Four assemblies meet at the head of a lifting column, and this plate joins them. Datum: the column's axis; −x is forward.

- Below: a tube of 133 × 106.3 mm, R8 corners, with M6 threads at (±58.5, ±45.15).
- Below: a gear housing with M5 threads at (−15, 39), (−18, −23), (−34, −23) and (−55, 0), and a hanging rod with an M8 thread at (24, 38.55).
- Above: the flat mount of an arm, which covers these points. Its M8 bolts at (±50, ±18) reach 8.4 mm below it, and no tool gets underneath.
- A switch with a 12 mm barrel passes through at (27, 20).
- The arm carries 1,600 N, 650 mm forward. In a stall the housing pushes up with 11 kN and the rod pulls down with 5.5 kN.

Indoor use, 150 a year.

The arm tries to tip the plate over its front edge: 1,600 × (650 − 66.5) = 934 N m. The two rear M8 bolts are 116.5 mm from that edge, so each pulls with about 4 kN. No nut can be held below, so the plate itself is tapped. In S355, 8.4 mm of engagement is a full bolt diameter.

A thickness of 10 mm gives that thread. It also lets every screw from above be countersunk, so the mount lies flat; the deepest, the rod's M8, sinks 4.5 mm.

The outline follows the tube, so nothing stands out. The laser cuts it together with the 12.4 mm switch hole. The other holes are drilled, countersunk and tapped in a jig, because their positions tie the gear housing to the tube. Zinc plating protects it.

CAD program (FreeCAD, mm):

```python
"""Top plate."""

import math
import FreeCAD as App
import Part
from FreeCAD import Vector

DOWN = Vector(0, 0, -1)
CORNERS = [(-1, -1), (1, -1), (1, 1), (-1, 1)]
CLEARANCE = {3: 3.4, 4: 4.5, 5: 5.5, 6: 6.6, 8: 9, 10: 11}
SUNK_HEAD = 2.24  # ISO 10642: head diameter over thread diameter
COLUMN_BOLT = 8
STAGE_R = 8
STAGE_WALL = 8
GLIDE_GAP = 3.1
STEP = STAGE_WALL + GLIDE_GAP
LOWER = (177.4, 150.7)
MIDDLE = (LOWER[0] - 2 * STEP, LOWER[1] - 2 * STEP)
UPPER = (MIDDLE[0] - 2 * STEP, MIDDLE[1] - 2 * STEP)
TOP_T = 10
SPINDLE = (-34, 18)
CHAIN_PITCH = 12.7
CHAIN_TEETH = 10
CHAIN_R = CHAIN_PITCH / 2 / math.sin(math.pi / CHAIN_TEETH)
ROD_X = 24
PULL_ROD = (ROD_X, SPINDLE[1] + CHAIN_R)
CONSOLE_SCREWS = [(19, 21), (16, -41), (0, -41), (-21, -18)]
YOKE_BOLTS = [(sx * 50, sy * 18) for sx, sy in CORNERS]
GUARD = (27, 20)
GUARD_D = 12


def tapped(place, size):
    return [Part.makeCylinder(size / 2, TOP_T, Vector(*place, TOP_T), DOWN)]


def sunk(place, size):
    top = Vector(*place, TOP_T)
    d = CLEARANCE[size]
    countersink = SUNK_HEAD * size
    return [
        Part.makeCylinder(d / 2, TOP_T, top, DOWN),
        Part.makeCone(countersink / 2, d / 2, (countersink - d) / 2, top, DOWN),
    ]


def ports(size):
    return [(sx * (size[0] / 2 - STAGE_R), sy * (size[1] / 2 - STAGE_R)) for sx, sy in CORNERS]


TOP_PLATE_HOLES = [sunk(p, 6) for p in ports(UPPER)] + [sunk(PULL_ROD, 8)] + [
    sunk((SPINDLE[0] + x, SPINDLE[1] + y), 5) for x, y in CONSOLE_SCREWS] + [tapped(p, COLUMN_BOLT) for p in YOKE_BOLTS]

plate = Part.makeBox(UPPER[0], UPPER[1], TOP_T, Vector(-UPPER[0] / 2, -UPPER[1] / 2, 0))
plate = plate.makeFillet(STAGE_R, [e for e in plate.Edges if abs(e.Length - TOP_T) < 1e-6])
plate = plate.cut(Part.makeCylinder(GUARD_D / 2 + 0.2, TOP_T, Vector(*GUARD, 0)))
for hole in TOP_PLATE_HOLES:
    for tool in hole:
        plate = plate.cut(tool)

result = plate.removeSplitter()
Part.show(result)
```
